Two of these hang under a vehicle's base plate on each side and hold the pin on which a wheel arm rocks by 3 degrees each way. Datum: the pin's axis.
- Pin: 16 mm, less 0.04 of play; it must line up through both lugs of a pair.
- Underside of the base plate: 33 mm above the axis. Floor: 75 mm below it.
- The arm's hub and bushes fill 116 mm between the two lugs.
- Outside the outer lug a skirt stands 20 mm from the hub's side; the pin's end needs 6 mm of that.
- Load: 1.7 kN upward on the pin, which may fall on one lug alone.
- 400 a year; dust and floor dirt.

The load is small for steel: 1,700 / (16 x 10) = 11 MPa on the wall of the hole if one lug takes it all. Thickness is set by room and welding instead. Ten millimetres fits the 14 mm beside the outer skirt and takes a good fillet to the base plate.

The lug is laser cut from S235 plate. It is 48 mm wide at the weld, for stiffness fore and aft, and tapers to 40 mm. The lower corners have a 16 mm radius, 12 mm of metal stays under the hole, and 55 mm of ground clearance is left.

Welding would pull two finished holes out of line. So the hole is cut undersize and reamed to 16 mm through both lugs after welding. A 0.5 mm chamfer on each side leads the pin in.

The part in CadQuery (millimetres):

```python
"""Pivot lug."""

import cadquery as cq

SLOT_Z = 114
CHASSIS_T = 6
CHASSIS_Z = SLOT_Z - CHASSIS_T
WHEEL_D = 150
AXLE_Z = WHEEL_D / 2
PIN_D = 16
LUG_T = 10


def pivot_lug_blank():
    top = CHASSIS_Z - AXLE_Z
    return (
        cq.Workplane("XZ")
        .polyline([(-24, top), (-20, -20), (20, -20), (24, top)])
        .close()
        .extrude(LUG_T / 2, both=True)
        .edges("|Y")
        .edges("<Z")
        .fillet(16)
    )


def make_pivot_lug():
    pin_hole = cq.Workplane("XZ").circle(PIN_D / 2).extrude(LUG_T, both=True)
    lug = pivot_lug_blank().cut(pin_hole)
    return lug.edges(cq.selectors.RadiusNthSelector(0)).chamfer(0.5)


result = make_pivot_lug()
```
